- The long lever of a two-handed tool; a worker carries it around all day, so mass counts.
- Datum: the shoulder of the steel head at its inner end.
- Head: a spigot 16.4 mm in diameter and 42 mm long, with a 0.8 mm radius at its root. The shoulder is 22 mm across and the joint is bonded.
- Grip: soft, with a 21 mm bore 102 mm deep, stretched over the outer end. The middle of the hand lies 351 mm from the shoulder.
- Load: 250 N across the handle at the hand.
- Rain, knocks and gloves.
- 2,000 a year.

Bending decides the section. Just past the spigot the tube carries the hand's force alone: 250 N × 309 mm = 77 N·m. A stock 22 × 3 mm tube, bored out there to 16.5 mm, has a modulus of 715 mm³, so the stress is 108 MPa. Aluminium 6061-T6 yields at about 275 MPa and weighs 0.19 kg in this length; the same section in steel would weigh 0.56 kg.

The 22 mm outside runs flush with the head's shoulder and stretches the grip by 1 mm. The length is 400 mm, which puts the hand where it is wanted with the grip pushed fully home.

Stock tube has a 16 mm bore, too small and not true enough for the bond. One end is therefore bored to 16.5 mm for 44 mm, which leaves a 0.05 mm film all round and 2 mm beyond the spigot. A 0.8 mm chamfer at the mouth clears the radius at the spigot's root. The tube is sawn, bored and coated.

The model, in FreeCAD:

```python
"""Handle tube."""

import FreeCAD as App
import Part
from FreeCAD import Vector

SPIGOT_L = 42
SPIGOT_R = 0.8
TUBE_D, TUBE_WALL, TUBE_L = 22, 3, 400
TUBE_BORE, TUBE_BORE_L = 16.5, SPIGOT_L + 2  # bonded on the spigot

tube = Part.makeCylinder(TUBE_D / 2, TUBE_L)
tube = tube.cut(Part.makeCylinder(TUBE_D / 2 - TUBE_WALL, TUBE_L))
tube = tube.cut(Part.makeCylinder(TUBE_BORE / 2, TUBE_BORE_L))
tube = tube.cut(Part.makeCone(TUBE_BORE / 2 + SPIGOT_R, TUBE_BORE / 2, SPIGOT_R))

result = tube
Part.show(result)
```
